Cables and hoses reach the vertical slide of a gear hobbing machine through two drag chains. This part hangs beside the slide and receives them. Datum: the slide's swivel axis, which runs along x, at the column's front; x forward, z up; the part's inner face is the reference plane.

Inner side:
- a 152 square steel arm from the slide, centred at x 100, z -105, carries it;
- an oil valve, two M8 screws at x -185, z -12 and -68;
- lines tied at x -95 and -45 (z 170) and x -145 (z 300);
- the column's flank, 68 away.

Outer side:
- a terminal box, 22 kg, 740 long, its end on x 10 to 200, z -195 to 175, with M10 threads at x 45 and 165, z 60 and 140;
- the chains, 176 wide, centred at x -102 and -298, 10.5 from the reference plane, rising to z -310;
- a cable rail, 275 long, centred at x -260, z 360.

It moves at 6 m/min. Six a year.

Everything here is fixed to one plane, and the chains run only 10.5 from it. That leaves room for a flat plate and no folded edge. I cut it by laser from 9.5 mm S235, which leaves 1 mm to the chains, and paint it after the arm and the cable rail are welded on.

The load is small: the terminal box's moment is 22 x 9.81 x 0.37 = 80 N m. The thickness also lets the valve's two M8 threads be cut straight into the plate.

The plate reaches from x -398 to 10 behind the chains, so it backs both over their full width, and down to z -380, 70 below their ends. A lobe out to x 200 matches the box's end. The box's four screws lie above the arm, whose top is at z -29, so a key reaches them from the inner side.

Five 11 mm holes take the ties for the lines.

The chains' own ends stand 1 mm off the plate, and without screws nothing would hold them to the slide. Four 9 mm holes at z -340, at x -20.5, -183.5, -216.5 and -379.5, take M8 x 20 screws from the inner side into the chains' end links, with 1 mm shims in the gap. The heads stand 8 into the 68 to the column. 9.5 mm of each screw reaches into its link, so I ask the chains' designer for M8 threads 12 deep there.

The part in OpenSCAD (millimetres):

```openscad
// Chain carrier. The origin is on the slide's swivel axis, at the column's front; the plate's inner face lies at y = 748.

$fn = 96;

PLATE_10 = 9.53;
CARRIER_Y = 748;
CARRIER_FOOT = -380;
TERMINAL_BOX = [[10, 200], 740, [-195, 175]];  // x, length, z
OIL_VALVE = [56, 80, 44];  // for the cutting oil: its body's width, length and height
LANE = 50;
TIE_HOLE = 11;
CLEAR_8 = 9;  // ISO 273
CLEAR_10 = 11;
OIL_VALVE_THREAD = 8;
CARRIER_TIE_Z = 360;
LOOP_LANES = [-155, -235, -285, -325, -360];  // in the slide's chains
HOSE_TIE = [-70, 170];  // on the back of their carrier
OIL_TIE = [-145, 300];
RELIEF_RAIL = [275, 28, 20, 2];  // at each end of the chains: length, width, height, wall
RELIEF_X = -260;  // its middle at the slide's chains
CHAIN_X = [-102, -298];  // the chains' middles
CHAIN_SCREW = [81.5, -340];  // in the chains' end links: distance from a chain's middle, z

back = TERMINAL_BOX[0][0];
front = TERMINAL_BOX[0][1];
low = TERMINAL_BOX[2][0];
high = TERMINAL_BOX[2][1];
top = CARRIER_TIE_Z + 25;
left = RELIEF_X - RELIEF_RAIL[0] / 2;
right = LOOP_LANES[0] + 45;

function unit(v) = v / norm(v);

function lanes(centre, count) = [for (k = [0 : count - 1]) centre + LANE * (k - (count - 1) / 2)];

// The points of an arc that rounds the corner at p, between its neighbours.
function arc(before, p, after, radius, steps = 24) =
    let (
        a = unit(before - p),
        b = unit(after - p),
        half = acos(a * b) / 2,
        centre = p + unit(a + b) * radius / sin(half),
        start = p + a * radius / tan(half) - centre,
        from = atan2(start[1], start[0]),
        sweep = (cross(a, b) < 0 ? 1 : -1) * (180 - 2 * half)
    )
    [for (i = [0 : steps]) centre + radius * [cos(from + sweep * i / steps), sin(from + sweep * i / steps)]];

// A face through the corners [u, v], or [u, v, radius] where they are rounded.
module outline(corners) {
    n = len(corners);
    points = [for (c = corners) [c[0], c[1]]];
    polygon([
        for (k = [0 : n - 1])
            each len(corners[k]) > 2
                ? arc(points[(k + n - 1) % n], points[k], points[(k + 1) % n], corners[k][2])
                : [points[k]]
    ]);
}

module bore(x, z, d) {
    translate([x, z]) circle(d = d);
}

// The plate's face, drawn in x and z.
module carrier_face() {
    difference() {
        outline([
            [front, low], [front, high], [back, high],
            [right, top, 15], [left, top, 15],
            [left, CARRIER_FOOT, 15], [back, CARRIER_FOOT, 15], [back, low, 15]
        ]);

        // terminal box screws
        for (x = [45, 165], z = [60, 140])
            bore(x, z, CLEAR_10);

        // oil valve screws
        for (z = [-28, 28])
            bore(OIL_TIE[0] - OIL_VALVE[0] / 2 - 12, -40 + z, OIL_VALVE_THREAD);

        // hose and oil ties
        for (x = lanes(HOSE_TIE[0], 3))
            bore(x, HOSE_TIE[1], TIE_HOLE);
        for (x = lanes(OIL_TIE[0], 2))
            bore(x, OIL_TIE[1], TIE_HOLE);

        // chain screws, with 1 mm shims between plate and chain
        for (x = CHAIN_X, side = [-1, 1])
            bore(x + side * CHAIN_SCREW[0], CHAIN_SCREW[1], CLEAR_8);
    }
}

module carrier() {
    translate([0, CARRIER_Y + PLATE_10, 0])
        rotate([90, 0, 0])
            linear_extrude(height = PLATE_10)
                carrier_face();
}

carrier();
```
